The power electronics of a driverless truck sit in a bay 142 mm wide, against a 10 mm steel wall. They should be fitted and wired on the bench, then go in from the front as one unit. Design their carrier. x is from its middle; heights are from the lower wall threads.

Wall: M6 threads at x ±52, heights 0 and 826.

Devices, with M5 fixing patterns (width x height) and centres:
- traction drive 100 x 184, at 228
- steering drive 80 x 134, at 408
- two contactors 36 x 74, x ±32, at 533
- fuse block 100 x 86, at 633
- converter 70 x 114, at 752
- charge contactor 52 x 74, x -26, at 58
- socket fuse 20 x 74, x 40, at 58

Together they weigh 5 kg. The drives have no fans and must shed their heat into the wall. 300 a year.

Heat decides the material. The drives' losses must spread and cross into the steel wall, and aluminium conducts more than twice as well as steel. A flat, bare plate lying fully on the wall gives the largest contact, so there are no feet, folds or paint. Screws at the corners alone, 826 mm apart, don't press its middle to the wall: a bow of 0.5 mm at mid-height leaves about 0.4 mm of air under the traction drive's 120 x 198 mm flange, worth 0.6 K per watt. So four more wall screws hold the plate just below and above that drive, at x ±52, height 115, and at x ±57, height 348. Over the 233 mm between them the same curve leaves 0.04 mm at most, worth less than 0.1 K per watt. The upper two stand further out, where their heads clear the steering drive's flange by 2 mm. The wall has no threads for these four yet: I ask its designer for M6 at the same places.

I make it 10 mm thick in 5052-H32. That spreads heat from the traction drive along the plate, and an M5 thread gets two diameters of depth, so the devices need no nuts behind, where nothing could be reached. At 128 x 850 mm it weighs about 2.9 kg and can be carried in with its 5 kg of devices.

The width leaves 7 mm each side in the bay, for frame tolerance. That is too narrow for fingers, so the unit is carried in by the steering drive and the converter, which have 21 and 26 mm free beside them. Eight 6.6 mm holes take the wall screws from the front; those at the corners are 12 mm from the edges. The outline, with 5 mm corner radii, is laser-cut; then the holes are drilled and tapped. Hands meet the outline, so it is chamfered by 0.3 mm on both faces. The holes are deburred on both faces too, as a burr on the back would hold the plate off the wall.

The model, in CadQuery:

```python
"""Power plate, seen from the front.

x is from its middle, y up from the floor and z out from the wall; the lower wall threads are at y = 292.
"""

import cadquery as cq

SIDES = (1, -1)  # the truck's left, then its right
CLEAR = {3: 3.4, 4: 4.5, 5: 5.5, 6: 6.6, 8: 9, 10: 11}  # clearance holes by thread
PLATE_W = 128
PLATE_T = 10
EDGE_BREAK = 0.3  # round the outline, where hands hold the plate
POWER_PLATE_Z = (280, 1130)
DRIVE_SCREWS = [(s * x, z) for s in SIDES for x, z in ((52, 407), (57, 640))]  # below and above the traction drive, to press the plate to the wall behind it
DEVICE_EAR = 14
DEVICES = {  # width, height, depth; sockets across and up
    "Traction drive": ((120, 170, 75), (3, 3)), "Steering drive": ((100, 120, 50), (3, 3)), "Contactor": ((56, 60, 70), (2, 2)),
    "Main fuse": ((120, 72, 35), (5, 3)), "Converter": ((90, 100, 42), (3, 2)), "Computer": ((120, 130, 62), (4, 2)),
    "Safety controller": ((120, 100, 75), (5, 4)), "Network switch": ((120, 80, 30), (3, 2)), "Junction box": ((80, 80, 22), (3, 3)),
    "Charge contactor": ((72, 60, 70), (3, 2)), "Socket fuse": ((40, 60, 25), (1, 2))}
POWER_DEVICES = [("Traction drive", 0, 520), ("Steering drive", 0, 700), ("Contactor", -32, 825), ("Contactor", 32, 825), ("Main fuse", 0, 925), ("Converter", 0, 1044),
                 ("Charge contactor", -26, 350), ("Socket fuse", 40, 350)]


def shifted(points, at):
    return [(at[0] + u, at[1] + v) for u, v in points]


def ears(name):
    """The four fixing holes of a boxed device."""
    (w, h, _), _ = DEVICES[name]
    return [(a * (w / 2 - 10), b * (h + DEVICE_EAR) / 2) for a in SIDES for b in SIDES]


def plate_screws(span):
    return [(s * (PLATE_W / 2 - 12), z) for s in SIDES for z in (span[0] + 12, span[1] - 12)]


span = POWER_PLATE_Z
devices = POWER_DEVICES

# The outline is chamfered on both faces; the holes' edges are only deburred
part = (
    cq.Workplane("XY")
    .center(0, sum(span) / 2)
    .rect(PLATE_W, span[1] - span[0])
    .extrude(PLATE_T)
    .edges("|Z")
    .fillet(5)
    .faces("<Z or >Z")
    .edges()
    .chamfer(EDGE_BREAK)
)

result = (
    part.faces(">Z")
    .workplane(origin=(0, 0, PLATE_T))
    .pushPoints(plate_screws(span) + DRIVE_SCREWS)
    .hole(CLEAR[6])
    .pushPoints([p for name, x, z in devices for p in shifted(ears(name), (x, z))])
    .hole(5)
)
```
